- Houses a small circuit board on the left side of a robot's forearm, where the arm's cable divides.
- Forearm: a tube of 50 mm outside. Datum: the axis of a 14.5 mm cable hole in it; x runs toward the elbow.
- The tube has M3 threads at x = -48 and -17.
- Clamp rings on the tube end the room at x = -59 and 17.
- A camera head sweeps past, 70 mm from the tube's axis. Lid (2 mm) and screw heads (1.7 mm) must stay inside that.
- Board: 42 x 33 x 1.6 mm, with two 3.2 mm holes, 25 mm apart across its middle. Plugs and wires need 20 mm above it.
- A camera lead enters from one long side, through a grommet for a 5 mm hole in a 3 mm wall.
- Rain. The lid comes off for service. 100 a year.

Between the rings there are 76 mm, so the box is 74 mm long and 54 mm wide. It is milled from a 6061 block. At this volume a mould would not pay, and a bought box would not sit on a round tube.

The underside is hollowed to the tube's diameter and reaches 5 mm down its flanks, which gives sealant a broad seat. The floor is 4 mm thick over the crown. Two screws and the 14.5 mm cable way pass through it.

The walls are 3 mm, as the grommet needs. The pocket's corners are cut off at 9 mm, which leaves metal for the lid's four M3 threads. Two bosses lift the board 7 mm off the floor, clear of the screw heads.

The rim lies 61 mm from the tube's axis. That leaves 23 mm above the board. With lid and screw heads the box ends at 65 mm, about 5 mm inside the limit.

The model, in FreeCAD:

```python
"""Junction box. Its origin lies on the tube's axis, 21 mm from the cable hole toward the wrist; x runs toward the elbow, and z out through the lid."""

import FreeCAD as App
import Part
from FreeCAD import Vector

PITCH = {2: 0.4, 3: 0.5, 4: 0.7, 5: 0.8, 6: 1, 8: 1.25, 12: 1.5, 14: 3, 16: 1.5}  # ISO coarse; M12 and M16 fine, as on glands; Tr14 of ISO 2904
CORE = {2: 1.6, 3: 2.5, 4: 3.3, 5: 4.2, 6: 5, 8: 6.8, 12: 10.5, 14: 11, 16: 14.5}
CLEAR = {2: 2.4, 3: 3.4, 4: 4.5, 5: 5.5, 6: 6.6, 8: 9}
FORE_D = 50
JUNCTION = (74, 54)
JUNCTION_Z = (20, 29, 61)
JUNCTION_WALL = 3
JUNCTION_WAY = 21
JUNCTION_WAY_D = 14.5
JUNCTION_SCREWS = (-27, 4)
JUNCTION_CORNERS = [(u, v) for u in (-32, 32) for v in (-22, 22)]
EYE_WAY = (-18, 53)
WRIST_BOARD_X = -10
WRIST_BOARD_Z = 36
WRIST_BOARD_HOLES = [(0, -12.5), (0, 12.5)]
X, Y, Z = Vector(1, 0, 0), Vector(0, 1, 0), Vector(0, 0, 1)


def round_upright(prism, radius):
    """The prism with its upright edges rounded."""
    return prism.makeFillet(radius, [e for e in prism.Edges if e.BoundBox.ZLength > 1])


def drill(piece, points, way, d, depth):
    """Holes in the piece."""
    return piece.cut([Part.makeCylinder(d / 2, depth, Vector(*point), way) for point in points])


def tap(piece, points, way, d, depth):
    """Blind tapped holes, drilled two pitches deeper than the thread."""
    piece = drill(piece, points, way, d, depth)
    return drill(piece, points, way, CORE[d], depth + 2 * PITCH[d])


saddle, floor, rim = JUNCTION_Z
box = Part.makeBox(*JUNCTION, rim - saddle, Vector(-JUNCTION[0] / 2, -JUNCTION[1] / 2, saddle))
box = round_upright(box, 5)
box = drill(box, [(-JUNCTION[0], 0, 0)], X, FORE_D, 2 * JUNCTION[0])

a = JUNCTION[0] / 2 - JUNCTION_WALL
b = JUNCTION[1] / 2 - JUNCTION_WALL
c = 9
outline = [(a, c - b), (a, b - c), (a - c, b), (c - a, b), (-a, b - c), (-a, c - b), (c - a, -b), (a - c, -b)]
corners = [Vector(u, v, floor) for u, v in outline]
room = Part.Face(Part.makePolygon(corners + corners[:1])).extrude(Z * rim)
box = box.cut(round_upright(room, 5))

bosses = [(WRIST_BOARD_X + u, v, WRIST_BOARD_Z) for u, v in WRIST_BOARD_HOLES]
box = box.fuse([Part.makeCylinder(3, WRIST_BOARD_Z - floor, Vector(x, y, floor)) for x, y, z in bosses]).removeSplitter()
box = tap(box, bosses, -Z, 3, 6)
box = tap(box, [(u, v, rim) for u, v in JUNCTION_CORNERS], -Z, 3, 8)
box = drill(box, [(JUNCTION_WAY, 0, floor)], -Z, JUNCTION_WAY_D, floor)
box = drill(box, [(u, 0, floor) for u in JUNCTION_SCREWS], -Z, CLEAR[3], floor)
box = drill(box, [(EYE_WAY[0], JUNCTION[1] / 2, EYE_WAY[1])], -Y, 5, JUNCTION_WALL)  # the camera's lead is potted in a grommet

result = box
Part.show(result)
```
